Eight syrups and cold water reach a cup through separate soft hoses. One part must hold all nine hose ends together above the cup.

- It sits in a 48.5 mm round hole in a 2 mm steel ceiling. Datum: the hole's centre and the ceiling's upper face.
- Hoses are 6 mm outside. They come from above and must end level with the part's lower face, so that nothing drips inside it.
- All the streams must fall within a 45 mm circle.
- Nothing may hang more than 35 mm below the datum, as cups pass beneath.
- It must lift out upward for washing, without tools, yet stay down against the pull of the hoses.
- Drinking water, syrup and dishwasher cleaner.
- 200 a year.

To lift out by hand it can have no fastening, so it hangs by a flange and stays down by its weight. Solid 304 stainless gives about 0.49 kg, and stands syrup and cleaner.

The body is 48 mm across, 0.25 mm clear of the hole all round, and reaches 30 mm below the ceiling's upper face. The flange is 60 mm across and 6 mm thick. These are turned from bar, and the ports are then drilled on the mill.

Each hose has its own 6 mm hole right through, so syrups never meet inside and no passage needs a brush beyond a straight one. Water is in the middle. The eight syrups lie on a 36 mm circle, which keeps every stream within 42 mm and leaves 3 mm of wall outside and 7.8 mm between neighbours. The lower edge has a 1 mm chamfer that leads it into the ceiling.

CAD program (FreeCAD, mm):

```python
"""Nozzle. The hoses are pushed through it to its lower face. It hangs by its flange, and lifts out for washing."""

import FreeCAD as App
import Part
from FreeCAD import Vector
from math import cos, radians, sin

NOZZLE_D, NOZZLE_HIGH, NOZZLE_FLANGE_D, OUTLET_FLANGE, HOSE, SYRUP_PCD = 48, 30, 60, 6, 6, 36
LEAD = 0.5
CENTRE = [(0, 0)]


def half_section(points):
    """A section to revolve about z, from (diameter, z); a third number is a chamfer at that corner."""
    line, corners = [Vector(p[0] / 2, 0, p[1]) for p in points], []
    for k, p in enumerate(points):
        ends = [line[k - 1], line[(k + 1) % len(line)]]
        corners += [line[k] + (end - line[k]).normalize() * p[2] for end in ends] if len(p) > 2 else [line[k]]
    return Part.Face(Part.makePolygon(corners + corners[:1]))


def circle_of(pcd, count, start=0):
    return [(pcd / 2 * cos(radians(start + 360 * k / count)), pcd / 2 * sin(radians(start + 360 * k / count))) for k in range(count)]


def nozzle_ports():
    """Water in the middle, then one for each syrup."""
    return CENTRE + circle_of(SYRUP_PCD, 8, 22.5)


def nozzle_section():
    return half_section([(0, -NOZZLE_HIGH), (NOZZLE_D, -NOZZLE_HIGH, 1), (NOZZLE_D, 0), (NOZZLE_FLANGE_D, 0, LEAD), (NOZZLE_FLANGE_D, OUTLET_FLANGE, LEAD), (0, OUTLET_FLANGE)])


nozzle = nozzle_section().revolve(Vector(0, 0, 0), Vector(0, 0, 1), 360)
nozzle = nozzle.cut([Part.makeCylinder(HOSE / 2, NOZZLE_HIGH + OUTLET_FLANGE, Vector(x, y, -NOZZLE_HIGH)) for x, y in nozzle_ports()])

result = nozzle
Part.show(result)
```
